- One of three arms on a robot vacuum's side brush. Each carries a bristle tuft that flicks dust inward. 1,500,000 a year.
- Datum: the brush's upright axis, and the floor.
- Hub: a slot 5.3 wide at its roof, open below, from radius 5.4 to the hub's edge at 13.5. Its roof is 8.2 high at radius 7 and falls outward at 7.5°.
- In the roof at radius 10 is a 2.8 mm hole, which opens above into a pocket 4.2 wide, from height 9.4 to 10.7. The arm must fit without tools and stay in.
- Tuft: nylon, 2.4 wide and 1.3 high. Its root is at radius 35, 2.4 to 3.7 above the floor; it continues the slope, and its tips sweep at radius 75.
- It turns at 300 rpm. A snag puts up to 0.06 N·m on one arm: 0.8 N at the tip.
- It meets chair legs, cords and rug edges, and must give way to them unharmed.

An arm that hits chair legs all day should bend, so it is thermoplastic elastomer, injection moulded straight over the root of the tuft. That holds the bristles without glue or staple.

The arm is a strip 36 mm long, 3.2 thick, and 5 mm wide at the root, 4.6 at the tip. It runs down at the slot's 7.5°, so the bristles press on the floor, and its own tip stays about 0.3 mm clear. It grips roughly the first 8 mm of the tuft.

In a snag, 0.8 N at 61 mm from the hub's edge makes 49 N·mm. Over a section modulus of 13 mm³ that is under 4 MPa, so the strip bends aside and springs back.

A peg on its top fixes it. The 2.9 mm shank fills the hub's hole, and the tapered 3.7 mm head squeezes through and spreads in the pocket above.

The model, in FreeCAD:

```python
"""Brush arm."""

import math
import FreeCAD as App
import Part
from FreeCAD import Vector

BRUSH_ARM_R = 43
BRUSH_DROOP = 7.5

ARM_ROOT, ARM_HEIGHT, TUFT_ROOT, ARM_PEG = 7, 6.6, 35, (10, 9.4)  # the peg: its radius from the middle, and where its head begins
ARM_SLOPE = App.Placement(Vector(ARM_ROOT, 0, ARM_HEIGHT), App.Rotation(Vector(0, 1, 0), BRUSH_DROOP))


def prism(points, direction):
    """The polygon through the points, drawn out along the direction."""
    return Part.Face(Part.makePolygon(points + points[:1])).extrude(direction)


def make_tuft_root():
    """The straight root of the bristle tuft, running out past the end of the arm."""
    droop, under = math.tan(math.radians(BRUSH_DROOP)), ARM_HEIGHT - 0.5
    end = TUFT_ROOT + 9
    root = under - (TUFT_ROOT - ARM_ROOT) * droop
    tip = under - (end - ARM_ROOT) * droop
    return prism([Vector(TUFT_ROOT, -1.2, root), Vector(end, -1.2, tip),
                  Vector(end, -1.2, tip + 1.3), Vector(TUFT_ROOT, -1.2, root + 1.3)], Vector(0, 2.4, 0))


length = BRUSH_ARM_R - ARM_ROOT
arm = prism([Vector(0, -2.5, -1.6), Vector(length, -2.3, -1.6),
             Vector(length, 2.3, -1.6), Vector(0, 2.5, -1.6)], Vector(0, 0, 3.2))
# the two upright edges at the root
corners = [e for e in arm.Edges if e.CenterOfMass.x < 0.01 and abs(e.CenterOfMass.y) > 2]
arm = arm.makeFillet(1, corners)
arm = arm.transformed(ARM_SLOPE.toMatrix())

x, z = ARM_PEG
peg = Part.makeCylinder(1.45, z - ARM_HEIGHT, Vector(x, 0, ARM_HEIGHT))
head = Part.makeCone(1.85, 1.2, 10.6 - z, Vector(x, 0, z))

result = arm.multiFuse([peg, head]).cut(make_tuft_root()).removeSplitter()
Part.show(result)
```
